A slider runs along a polished 35 mm stainless tube at up to 400 mm/s, and this part is the bearing between them, used in pairs, 6,000 a year. It lies in a seat of 38.4 mm diameter and 9 mm length, closed at one end by a 36 mm bore land and, 0.15 mm beyond the other, by a steel ring of the same bore; each one carries about 99 N sideways, and 550 N in a collision, at -10 to 60 °C, and grease packed round the tube beside it has to last.

Long life on one packing of grease asks for a low pressure and a way for the grease to get in.

The ring is 8.7 mm long, 0.3 mm shorter than its seat, so it is never clamped. Without groove and chamfer, 7.5 mm bears: 99 / (7.5 × 35.2) = 0.38 MPa, or 2.1 MPa for a moment in a collision. The bore is 35.2 mm, for 0.2 mm of running play.

A groove in the middle of the bore, 0.9 mm wide and 0.3 mm deep, spreads grease round the tube. The 1.5 mm split feeds it from the store outside. The split also takes up expansion, about 0.5 mm from 20 to 60 °C, so the ring does not grip the tube.

PTFE-filled acetal is turned from tube in one chucking. This keeps the wall even and free of draft, so the ring bears over its whole length. The split is milled last.

The model, in build123d:

```python
"""Outer wear ring. The split feeds its groove from the grease that is packed round the tube between the wipers."""

from build123d import *

SMALL_EDGE = 0.3
FIT = 0.05  # play of a locating fit, taken off the shaft
RUNNING_PLAY = 0.2  # of the ring's bore on the tube, in diameter
TUBE_D = 35
RING_END_PLAY, RING_GAP = 0.3, 1.5  # the wear rings are split
OUTER_RING_SEAT_D, OUTER_RING_SEAT_L = 38.4, 9  # the two rings bear under 0.4 MPa from the payload and the magnets' side pull
OUTER_RING_D, OUTER_RING_BORE, OUTER_RING_L = OUTER_RING_SEAT_D - FIT, TUBE_D + RUNNING_PLAY, OUTER_RING_SEAT_L - RING_END_PLAY
GREASE_GROOVE_D, GREASE_GROOVE_W = 35.8, 0.9
GREASE_GROOVE_Z = (OUTER_RING_L - GREASE_GROOVE_W) / 2


def half_section(*corners):
    """Half of a round piece's section, from (diameter, z) corners."""
    with BuildSketch(Plane.XZ) as half:
        with BuildLine():
            Polyline(*[(d / 2, z) for d, z in corners], close=True)
        make_face()
    return half.sketch


def band(inner_d, outer_d, z, width):
    """The section of a groove or recess that starts at z."""
    return half_section((inner_d, z), (outer_d, z), (outer_d, z + width), (inner_d, z + width))


def rims(part, d, *levels):
    """The circular edges of diameter d at these heights."""
    return [e for e in part.edges().filter_by(GeomType.CIRCLE) if abs(2 * e.radius - d) < 0.01 and any(abs(e.arc_center.Z - z) < 0.01 for z in levels)]


with BuildPart() as ring:
    revolve(band(OUTER_RING_BORE, OUTER_RING_D, 0, OUTER_RING_L), Axis.Z)
    chamfer(rims(ring, OUTER_RING_BORE, OUTER_RING_L) + rims(ring, OUTER_RING_D, OUTER_RING_L), SMALL_EDGE)
    revolve(band(0, GREASE_GROOVE_D, GREASE_GROOVE_Z, GREASE_GROOVE_W), Axis.Z, mode=Mode.SUBTRACT)
    with BuildSketch():
        Rectangle(OUTER_RING_D, RING_GAP, align=(Align.MAX, Align.CENTER))
    extrude(amount=OUTER_RING_L, mode=Mode.SUBTRACT)

result = ring.part
```
